Two sliding strips carry a cylinder's carriage on the flat, anodised top of its barrel, and the yard replaces them when they wear. Each sits under one leg of the carriage, 4.95 mm thick and 170 long, and fills the 2.5 mm between leg and barrel. On the leg's underside there is a slot 151 mm long, 2.5 wide and 2.5 deep, centred, with a 3.0 mm hole in its middle that is 6.5 deep from the underside. Each strip bears 375 N at up to 0.5 m/s, and less in proportion at higher speed. Full thrust can move the centre of that load 60 mm toward one end. It has to stay straight and must not fall out when the carriage is lifted off. Dusty halls, some grease, warm-up of perhaps 40 K. Annual quantity 2,400.

A long, thin wearing part with its fixings built in suits injection moulding, and acetal slides well on anodised aluminium.

The strip is 168.5 x 4.6 mm, just inside the leg's outline. After draft and rounded edges, its sole is 3.5 x 167 mm, so 375 N gives 0.64 MPa when evenly spread, and about 3 MPa at one end under full thrust. At 0.5 m/s the even load gives 0.32 MPa·m/s, about three times the 0.1 or so that plain acetal stands in steady dry running. So the strips' tracks on the barrel have to be kept greased, and wear has to be tested.

A tongue, 150 x 2.3 x 2.2, lies in the slot and keeps the strip straight. One peg in the middle, 3.1 mm in a 3.0 mm hole, holds it by press fit, so it pulls out by hand tool. With only the middle fixed, the strip can grow both ways: 75 mm of tongue grows 0.33 mm in 40 K, and has 0.5 mm free at each end.

The rounded lower edges ride over dust and don't dig into it.

The model, in CadQuery:

```python
"""Bearing strip."""

import cadquery as cq

EDGE_R, LEAD = 0.5, 0.3  # rounded edges, and the taper at the peg's tip
CARRIAGE_GAP = 2.5
STRIP_L = 168.5
STRIP_W = 4.6
TONGUE = (150, 2.3, 2.2)
STRIP_PEG, PEG_PRESS = (3, 5), 0.1  # the pressed peg keeps the strip in the carriage
ACETAL_DRAFT = 1

outline = cq.Sketch().rect(STRIP_L, STRIP_W).vertices().fillet(2 * EDGE_R).reset()
strip = (
    cq.Workplane("XY")
    .placeSketch(outline)
    .extrude(CARRIAGE_GAP, taper=ACETAL_DRAFT)
    .faces(">Z")
    .edges()
    .fillet(EDGE_R)
    .mirror("XY")
)

tongue = cq.Workplane("XY").slot2D(*TONGUE[:2]).extrude(TONGUE[2], taper=ACETAL_DRAFT)

peg, high = (STRIP_PEG[0] + PEG_PRESS) / 2, STRIP_PEG[1]
pin = (
    cq.Workplane("XZ")
    .polyline([(0, 0), (peg, 0), (peg, high - EDGE_R), (peg - LEAD, high), (0, high)])
    .close()
    .revolve(360, (0, 0), (0, 1))
)

result = strip.union(tongue).union(pin)
```
